We need the left half of a drone's tail cone, 400 a year; the right half meets it on the centre plane. Distances run aft from the front face, where a ring joins the tail to the body on a section 92 mm wide and 99 high. The fin's root, up to 23 thick, stands on top from 36 to 215, with a 6 mm spar going down at 174 and the lead of the rudder's servo coming up at about 120; behind it the rudder swings clear of the roof. A 6 mm cross tube carries the tailplanes at 196, with 8 N of lift on each side, and a 5 mm elevator shaft crosses at 259, both 53 above the bottom of the front section. A 3 mm plywood keel on the centre plane, from 226 to 266, holds the shaft's bush. The tailplane's root section, 184 long and 17 thick, starts at 123. A nylon seat of that section, 9 thick, is glued on 44 out; the tailplane butts against it, and unlatches by a finger reaching in from below at about 155. Two servos inside come out through a belly cover 150 long and up to 40 wide that starts at 66; its two screws go into tee nuts in plywood cleats, 32 by 19 and 3 thick, which are glued in here. On each side a lock button of the ring, 26 high and centred 51 above the bottom of the front section, reaches 2.6 aft of the front face.

Most of this part is room for other things, so I mould it as a thin shell in bead foam and split the cone on the centre plane. The main room and the seats for fin and belly cover then open toward the split, where the mould's core can form them.

The sides are about 6 mm thick, thinning to 5 toward the rear, and the belly is 6 to 7. The roof is much thicker, 29 mm at the front, because the fin's root is sunk into it and needs glue area on both flanks. Its seat leaves 0.15 mm for glue at the nose and where the fin is thickest, thinning to 0.07 at the back of the flanks; the fin's underside butts on the foam, and so does the middle 3 mm of its back, beside which the bevels for the rudder leave a gap that opens to 1.1 mm at the flanks.

A faired stub grows out of the side to meet the tailplane's section, so there is no separate fillet piece. The cross tube gets a 6.1 bore through it and the elevator shaft a free 5.6. Under the stub a 22 mm long recess admits the finger, with foam left behind it as a wall.

The belly opening has a rebate for the cover, and solid pads where its screws pull.

CAD program (CadQuery, mm):

```python
"""Left tail shell, where it stands in the aircraft: x to the right, y forward, z up.
Its front face lies at y = -594, and the bottom of its front section at z = 40."""

import math
import cadquery as cq

EDGE = 3.2  # thinnest trailing edge that the beads fill
PLAY = 0.1  # of glued seats and sliding fits
SIDES = (1, -1)  # right, left
CONE = [(-594, 46, 40, 139, 91, 2.6, 2.8), (-720, 36, 55, 131, 93, 2.5, 2.7), (-810, 28, 69, 121, 93, 2.5, 2.5), (-853, 24, 76, 116, 93, 2.5, 2.4),
        (-885, 17, 81, 106, 93, 2.2, 2.1), (-904, 9, 86, 98, 92, 2, 2)]
LEDGE = 5
CONE_ROOM = [(-590, 40, 46, 110, 88, 3, 2.8), (-720, 30, 61, 109, 91, 3.2, 2.6), (-810, 23, 75, 109, 94, 3.6, 2.5), (-861, 17.5, 84, 108, 96, 4.5, 2.6)]
RING_REAR = CONE[0][0]
TAIL_FOIL = [(1, 0), (0.85, 0.31), (0.7, 0.58), (0.5, 0.86), (0.3, 1), (0.2, 0.98), (0.1, 0.85), (0.04, 0.63), (0.01, 0.36)]
TAIL_Z, TAIL_LE, TAIL_TE, TAIL_THICK = 93, -717, -901, 16
SEAT_X = 44
TAIL_ROOT_X = 53
TAIL_STUB = [(SEAT_X, TAIL_LE, TAIL_TE, TAIL_THICK), (32, -713, TAIL_TE, 18), (18, -706, TAIL_TE, 23), (4, -702, TAIL_TE, 24)]
FIN = [(114, -630, -865, 22), (134, -641, -863, 21), (150, -652, -861, 20), (168, -659, -860, 20), (250, -677, -851, 17), (337, -694, -841, 14),
       (366, -701, -838, 12), (381, -714, -837, 10), (388, -742, -836, 7), (391, -785, -836, 4)]
FIN_ROOT = FIN[0][0]
TAIL_SPAR_Y = -790
TAIL_SPAR_D = 6
FIN_SPAR_Y = -768
FIN_LEAD_Y = -714
WEB = 4
GAP = 1.6
ELEVATOR_Y = -853
RUDDER_Y = -810
KEEL_THICK = 3
SHAFT_D = 5
SNAP_Y = -755
FINGER_ROOM = (16, 17)
RING_LOCK_X = 29.5
RING_Z = 91
PAD = (26, 13)
PAD_TOP = 18
PAD_THICK = 2.5
LOCK_TRAVEL = 1.8
BUTTON_STOP = PAD_TOP - PAD_THICK - LOCK_TRAVEL
PLY = 3
TEE_3 = (3, 12, 0.8, 4.15, 4.1)
KEEL = [(-820, 112), (-860, 111), (-860, 81), (-820, 73)]  # y, z
TRAY = cq.Location((0, -660, 49), (1, 0, 0), -8)
TRAY_COVER, TRAY_OPENING, TRAY_SCREWS = [(20, 0), (19, -97), (15, -150)], [(16, -14), (16, -97), (12, -136)], (-7, -143)
CLEAT = (32, 19)
CLEAT_IN = 7


def block(x0, x1, y0, y1, z0, z1):
    return cq.Solid.makeBox(abs(x1 - x0), abs(y1 - y0), abs(z1 - z0), cq.Vector(min(x0, x1), min(y0, y1), min(z0, z1)))


def rod(d, start, end):
    way = cq.Vector(*end) - cq.Vector(*start)
    return cq.Solid.makeCylinder(d / 2, way.Length, cq.Vector(*start), way)


def both_sides(half):
    return [*half, *((-x, y) for x, y in reversed(half))]


def running(lengths):
    """The distance from the start to each point, from the lengths between them."""
    out = [0]
    for length in lengths:
        out.append(out[-1] + length)
    return out


def even(rows, count):
    """Rows at even steps, on curves through the given ones that never overshoot them."""
    steps = [math.hypot(b[0] - a[0], max(abs(v - u) for u, v in zip(a[1:4], b[1:4]))) for a, b in zip(rows, rows[1:])]
    rates = [[(v - u) / h for u, v in zip(a, b)] for a, b, h in zip(rows, rows[1:], steps)]
    slopes = [rates[0], *([2 * p * q / (p + q) if p * q > 0 else 0 for p, q in zip(a, b)] for a, b in zip(rates, rates[1:])), rates[-1]]
    out = []
    for i in range(count):
        s, k = i * sum(steps) / (count - 1), 0
        while k < len(steps) - 1 and s > steps[k]:
            s, k = s - steps[k], k + 1
        t, h = s / steps[k], steps[k]
        out.append([round((1 + 2 * t) * (1 - t) ** 2 * a + t * (1 - t) ** 2 * h * p + t * t * (3 - 2 * t) * b + t * t * (t - 1) * h * q, 6)
                    for a, b, p, q in zip(rows[k], rows[k + 1], slopes[k], slopes[k + 1])])
    return out


def oval(row):
    """A section of the body on the XY plane, its seam on the left."""
    _, half, z0, z1, mid, above, below = row
    fine = []
    for k in range(801):
        c, s = -math.cos(k * math.pi / 400), math.sin(k * math.pi / 400) * (k % 400 > 0)
        high, power = (z1 - mid, above) if s > 0 else (z0 - mid, below)
        fine.append(cq.Vector(half * math.copysign(abs(c) ** (2 / power), c), mid + high * abs(s) ** (2 / power)))
    points = []
    for arc in (fine[:401], fine[400:]):
        run = running((b - a).Length for a, b in zip(arc, arc[1:]))
        for k in range(12):
            s = run[-1] * k / 12
            i = sum(r <= s for r in run) - 1
            points.append(arc[i] + (arc[i + 1] - arc[i]) * ((s - run[i]) / (run[i + 1] - run[i])))
    up = cq.Vector(0, (points[1] - points[-1]).Length / 2, 0)
    return cq.Wire.assembleEdges([cq.Edge.makeSpline([*points, points[0]], tangents=[up, up], parameters=list(range(25)), scale=False)])


def hull(rows, count):
    return cq.Solid.makeLoft([oval(row).moved(cq.Location(cq.Plane((0, row[0], 0), (1, 0, 0), (0, -1, 0)))) for row in even(rows, count)])


def foil_curve(points, table):
    """A spline through a section's points; sections of one table share their parameters."""
    return cq.Edge.makeSpline(points, parameters=running(math.hypot(b[0] - a[0], 0.15 * (b[1] - a[1])) for a, b in zip(table, table[1:])))


def tail_foil(le, te, thick):
    """A symmetric section on the XY plane, about y = 0, its nose toward +x."""
    top = [cq.Vector(le + (te - le) * s, (thick * h + EDGE * s) / 2) for s, h in TAIL_FOIL]
    points = [*(cq.Vector(p.x, -p.y) for p in top), cq.Vector(le, 0), *top[::-1]]
    table = [*((s, -h / 2) for s, h in TAIL_FOIL), (0, 0), *((s, h / 2) for s, h in TAIL_FOIL[::-1])]
    return cq.Wire.assembleEdges([foil_curve(points, table), cq.Edge.makeLine(points[-1], points[0])])


def stub_skin():
    return cq.Solid.makeLoft([tail_foil(*row).moved(cq.Location(cq.Plane((x, 0, TAIL_Z), (0, 1, 0), (1, 0, 0)))) for x, *row in even(TAIL_STUB, 5)])


def fin_skin(more=0):
    return cq.Solid.makeLoft([tail_foil(le + more, te, thick + 2 * more).moved(cq.Location(cq.Plane((0, 0, z), (0, 1, 0), (0, 0, 1))))
                              for z, le, te, thick in even(FIN, 24)])


def cleat_places():
    """On the belly cover's screws, y away from the opening."""
    return [TRAY * cq.Location((0, y, PLY), (0, 0, 1), 90 - 90 * end) for y, end in zip(TRAY_SCREWS, SIDES)]


def tray_seat():
    """The opening in the tail's belly, the cover's rebate, and the seats of its cleats and nuts."""
    rebate = cq.Workplane("XY", origin=(0, 0, PLY)).polyline(both_sides(TRAY_COVER)).close().offset2D(0.3, "intersection").extrude(-15)
    opening = cq.Workplane("XY").polyline(both_sides(TRAY_OPENING)).close().extrude(14)
    cleat = block(-CLEAT[0] / 2, CLEAT[0] / 2, -CLEAT_IN, CLEAT[1] - CLEAT_IN, 0, PLY)
    nut = TEE_3[1] / 2 + 0.3
    return [rebate.val().moved(TRAY), opening.val().moved(TRAY),
            *(tool.moved(place) for place in cleat_places() for tool in (cleat, block(-nut, nut, -CLEAT_IN - 1, nut, 1, 10)))]


def cone_hollows():
    """What is moulded into both tail shells from the centre plane, beside the room."""
    socket = fin_skin(0.15).cut(block(-50, 50, RUDDER_Y + GAP / 2, -950, 0, 450), block(-50, 50, -500, -950, 150, 450))
    keel = cq.Workplane("YZ", origin=(-KEEL_THICK / 2, 0, 0)).polyline(KEEL).close().extrude(KEEL_THICK)
    return [socket, keel.val(), *tray_seat(),
            rod(TAIL_SPAR_D + PLAY, (0, FIN_SPAR_Y, 100), (0, FIN_SPAR_Y, FIN_ROOT + 1)), block(-9, 9, FIN_LEAD_Y - 3, FIN_LEAD_Y + 14, 100, FIN_ROOT + 1)]


def finger_room(more=0):
    """Under the stub: a finger pushes the tailplane's hook aft here."""
    return block(SEAT_X - FINGER_ROOM[0] - more, TAIL_ROOT_X, SNAP_Y - 5 - more, SNAP_Y + FINGER_ROOM[1] + more, TAIL_Z - 35, TAIL_Z + 3.6 + more)


def cone_room():
    """Less the wall behind the finger's room, and the pads over the cleats."""
    pads = [block(-50, 50, 0.5 - CLEAT_IN, CLEAT[1] - CLEAT_IN + WEB, -10, PLY + 3.5).moved(place) for place in cleat_places()]
    return hull(CONE_ROOM, 10).cut(finger_room(LEDGE), *pads)


def make_right_tail_shell():
    shell = (
        cq.Workplane(obj=hull(CONE, 14))
        .intersect(block(0, 100, -1000, -500, 0, 200))
        .union(stub_skin())
        .cut(cq.Workplane(obj=cone_room()))
        .cut(cq.Workplane().newObject(cone_hollows()))
    )
    for y, d in ((TAIL_SPAR_Y, TAIL_SPAR_D + PLAY), (ELEVATOR_Y, SHAFT_D + 0.6)):
        shell = shell.cut(rod(d, (5, y, TAIL_Z), (TAIL_ROOT_X, y, TAIL_Z)))
    shell = shell.cut(finger_room())
    return shell.cut(block(RING_LOCK_X + BUTTON_STOP - 0.3, 60, RING_REAR + 1, RING_REAR - 3.2, RING_Z - PAD[0] / 2 - 0.4, RING_Z + PAD[0] / 2 + 0.4))  # room for the button


result = make_right_tail_shell().mirror("YZ")
```
